A 25 kg drone lands on roofs and paving on two level skid tubes, and each tube end needs a soft foot. The skid is 20 mm outside. From the end face of the nearest leg joint, the datum, it runs on for 135 mm and stops; beyond that there is free space. The joint's body reaches 13.5 mm below the tube's axis and must stay at least 5 mm off flat ground. A hard landing puts 123 N on each foot, often with some sliding, and the tube's cut end must not scratch the surface. Wet grit and sun are normal. One simple mould can be paid for; 480 feet are made a year.

Soft foam, moulded as one closed foot, cushions the landing and covers the tube's cut end. The mould parts lengthwise round a core pin, which forms the blind bore.

The outside is 46 mm, so 13 mm of foam lies under the tube and the leg joint stands 23 − 13.5 = 9.5 mm off the ground. The 20 mm bore fits the tube closely for bonding and takes all 135 mm of it. Another 11 mm closes the end, which makes the foot 146 mm long.

If the foam flattens to a strip 20 mm wide, 123 N presses it with about 0.05 MPa, and the joint still clears the ground by about 7 mm. For that the foam must take about 0.1 MPa to squeeze by a quarter. Cushion foam takes about a tenth of that and would let the joint sink past its 5 mm. So the foot is to be moulded in black polyether polyurethane foam of that firmness, with a closed skin against wet grit and sun. The outer end is rounded to 14 mm so that it rides over an edge when the drone slides. The end at the joint has only a 3 mm round, to keep its full width there.

The part in FreeCAD (millimetres):

```python
"""Skid sleeve, stood on end: z = 0 is the leg joint's end face, and z runs outward along the tube."""

import FreeCAD as App
import Part
from FreeCAD import Vector

LEG_D = 20
FOOT = Vector(284, 178, 23)
TEE_L = 44
SKID_L, SLEEVE_D, SLEEVE_L = 670, 46, 146


def rim(shape, z):
    """The circular edges at height z."""
    return [e for e in shape.Edges
            if isinstance(e.Curve, Part.Circle) and abs(e.CenterOfMass.z - z) < 1e-4]


SLEEVE_START = FOOT.y + TEE_L / 2

sleeve = Part.makeCylinder(SLEEVE_D / 2, SLEEVE_L)
sleeve = sleeve.makeFillet(14, rim(sleeve, SLEEVE_L))
sleeve = sleeve.makeFillet(3, rim(sleeve, 0))
sleeve = sleeve.cut(Part.makeCylinder(LEG_D / 2, SKID_L / 2 - SLEEVE_START))

result = sleeve
Part.show(result)
```
